4,000 of these a year, two per robot. Each fixes a small servo motor in a robot's forearm and lets a fitter tension its toothed belt by sliding the motor.

Datum: the motor's axis at mid-travel, on its mounting face; x is the direction of the belt adjustment. The motor is 60 mm square with a centring boss 50 mm across and 3 mm high, and M4 clearance holes on a 70 mm circle at 45°. Its body hangs through a window 68 mm along x and 65 mm across. Round the window is a flat seat, level with the motor's face, in a pocket of 105 × 66 mm with 12 mm corners. M4 threads in the seat stand at (±40, ±16).

The motor must slide ±3 mm. Its belt pulley turns from 14.5 mm above the datum. The belt pulls with 200 N at most. The place is covered and dry.

The motor's flange has plain holes and can't be reached from behind once it hangs in the window, so this plate must hold the threads. In 5 mm mild steel an M4 thread has seven turns. Plate and screw heads together are 9 mm high, well under the pulley.

It is laser cut, tapped and zinc plated. At 98 × 62 mm with 11 mm corners it can slide 3 mm each way in its pocket. Even at the end of the slide it rests on 12 mm of seat beyond the window.

A 50.3 mm hole centres the motor's boss. Four slots, 5 mm wide and 11 mm long, lie over the threads at (±40, ±16) and give the ±3 mm.

Friction holds the setting: 200 N shared by four screws needs only 200 / (4 × 0.15) = 330 N of preload each, far below what an M4 gives.

The model, in build123d:

```python
"""Motor plate."""

import math
from collections import namedtuple
from build123d import *

CENTRE = (0, 0)
LEAD = 0.5  # lead-in chamfer of every seat and spigot
PITCH = {3: 0.5, 4: 0.7, 5: 0.8, 6: 1, 8: 1.25, 10: 1.5, 12: 1.75, 14: 2, 16: 2}


def polar(radius, angle, about=CENTRE):
    return about[0] + radius * math.cos(math.radians(angle)), about[1] + radius * math.sin(math.radians(angle))


def circle_of(count, diameter, start=0, about=CENTRE):
    return [polar(diameter / 2, start + 360 * k / count, about) for k in range(count)]


def grid_of(wide, high, about=CENTRE):
    return [(about[0] + u * wide / 2, about[1] + v * high / 2) for u, v in ((1, 1), (-1, 1), (-1, -1), (1, -1))]


Servo = namedtuple("Servo", "side flange stator brake encoder cap pilot circle screw shaft shaft_length key rotor")
SERVO_200W = Servo(60, 7, 56, 30, 20, 50, 50, 70, 4, 11, 30, 4, 30)
PLATE_THICK, PLATE_CORNER, PLATE_SCREWS, PLATE_SLIDE = 5, 11, (80, 32), 3
MOTOR_PLATE = (98, 62)
WAYS = {"+X": (1, 0, 0), "-X": (-1, 0, 0), "+Y": (0, 1, 0), "-Y": (0, -1, 0), "+Z": (0, 0, 1), "-Z": (0, 0, -1)}
PLANES = {"X": Plane.YZ, "Y": Plane.XZ, "Z": Plane.XY}
UP, DOWN = (Align.CENTER, Align.CENTER, Align.MIN), (Align.CENTER, Align.CENTER, Align.MAX)


def spot(way, level, point=CENTRE):
    """The point at that level along an axis; point gives the two other coordinates, in their order."""
    u, v = point
    return {"X": (level, u, v), "Y": (u, level, v), "Z": (u, v, level)}[way[-1]]


def at(way, level, point=CENTRE, turn=0):
    """A place whose z looks that way."""
    return Location(Plane(spot(way, level, point), (0, 1, 0) if way[1] == "X" else (1, 0, 0), WAYS[way])) * Rot(0, 0, turn)


def wrap(circles, inset=0):
    """The outline that runs anticlockwise round circles (u, v, radius), on tangents; a negative radius is a hollow."""
    circles = [(Vector(u, v), r - inset) for u, v, r in circles]
    runs = []
    for (a, ra), (b, rb) in zip(circles, circles[1:] + circles[:1]):
        out = (b - a).normalized().rotate(Axis.Z, -math.degrees(math.acos((ra - rb) / (b - a).length)))
        runs.append((a + out * ra, b + out * rb))
    with BuildSketch() as sketch:
        with BuildLine():
            for (a, b), (c, _) in zip(runs, runs[1:] + runs[:1]):
                Line(a, b)
                TangentArc(b, c, tangent=b - a)
        make_face()
    return sketch.sketch


def outline(*corners):
    """A polygon; a third number rounds that corner."""
    with BuildSketch() as sketch:
        with BuildLine():
            Polyline(*[c[:2] for c in corners], close=True)
        make_face()
        for c in corners:
            if len(c) > 2:
                fillet(sketch.vertices().sort_by_distance((*c[:2], 0))[0], c[2])
    return sketch.sketch


def oblong(wide, high, radius=0, about=CENTRE, turn=0):
    with BuildSketch() as sketch:
        with Locations(about):
            if 2 * radius == min(wide, high):
                SlotOverall(max(wide, high), 2 * radius, rotation=turn + 90 * (high > wide))
            elif radius:
                RectangleRounded(wide, high, radius, rotation=turn)
            else:
                Rectangle(wide, high, rotation=turn)
    return sketch.sketch


def prism(sketch, axis, start, end, draft=0, edge=0):
    """A sketch extruded along an axis. It narrows toward the end by the draft, and its far edge may be rounded."""
    face = sketch.face()
    with BuildPart() as part:
        extrude(face if face.normal_at().Z > 0 else -face, abs(end - start), taper=draft)
        if edge:
            fillet(part.faces().sort_by(Axis.Z)[-1].edges(), edge)
    solid = part.solid() if (end > start) != (axis == "Y") else part.solid().mirror(Plane.XY)
    return solid.moved(Pos(spot(axis, start)) * Location(PLANES[axis]))


Facing = namedtuple("Facing", "name way level")  # all that stands above the level
Bore = namedtuple("Bore", "name way level points d depth cored fit", defaults=(0, False))  # cored: the hole that is there before
Pocket = namedtuple("Pocket", "name way level points size radius depth")
LeadIn = namedtuple("LeadIn", "name way level points d")  # at the far mouth of a bore that is cut from the other side
Tapped = namedtuple("Tapped", "name way level points d depth drill pitch", defaults=(0, 0))


def tap_drill(cut):
    """Diameter and depth of the hole under a thread, and the pitch."""
    pitch = cut.pitch or PITCH[cut.d]
    return round(cut.d - pitch + 0.01, 1), cut.drill or cut.depth + 3 * pitch, pitch


def machine(cuts):
    """Cuts a list of features into the part that is being built."""
    for cut in cuts:
        with Locations(*[at(cut.way, cut.level, p) for p in getattr(cut, "points", [CENTRE])]):
            if isinstance(cut, Facing):
                Box(2000, 2000, 50, align=UP, mode=Mode.SUBTRACT)
            elif isinstance(cut, Pocket):
                add(prism(oblong(*cut.size, cut.radius), "Z", -cut.depth, 0), mode=Mode.SUBTRACT)
            elif isinstance(cut, LeadIn):
                Cone(cut.d / 2 - LEAD, cut.d / 2 + LEAD, 2 * LEAD, align=DOWN, mode=Mode.SUBTRACT)
            else:
                r = cut.d / 2
                wall = [(r, 0), (r, -cut.depth)]
                if isinstance(cut, Bore) and cut.fit:
                    wall[:1] = [(r + LEAD, 0), (r, -LEAD)]
                if isinstance(cut, Tapped) and tap_drill(cut)[1] > cut.depth:
                    core, deep, _ = tap_drill(cut)
                    wall += [(core / 2, -cut.depth), (core / 2, -deep)]
                add(Solid.revolve((Plane.XZ * outline((0, 0), *wall, (0, wall[-1][1]))).face(), 360, Axis.Z), mode=Mode.SUBTRACT)


Sheet = namedtuple("Sheet", "shape thick cuts", defaults=((),))


def pierced(shape, *holes, windows=()):
    """A flat outline with round holes (diameter, points) and windows."""
    with BuildSketch() as sketch:
        add(shape)
        for diameter, points in holes:
            with Locations(*points):
                Circle(diameter / 2, mode=Mode.SUBTRACT)
        for window in windows:
            add(window, mode=Mode.SUBTRACT)
    return sketch.sketch


def tapped_through(name, points, size, thick):
    return Tapped(name, "+Z", thick, points, size, thick + 2 * PITCH[size])


def motor_plate_sheet(size=MOTOR_PLATE):
    slots = [wrap(((u - PLATE_SLIDE, v, 2.5), (u + PLATE_SLIDE, v, 2.5))) for u, v in grid_of(*PLATE_SCREWS)]
    shape = pierced(oblong(*size, PLATE_CORNER), (SERVO_200W.pilot + 0.3, [CENTRE]), windows=slots)
    return Sheet(shape, PLATE_THICK, [tapped_through("motor screws", circle_of(4, SERVO_200W.circle, 45), 4, PLATE_THICK)])


sheet = motor_plate_sheet()

with BuildPart() as part:
    extrude(sheet.shape, sheet.thick, dir=(0, 0, 1))
    machine(sheet.cuts)

result = part.part
```
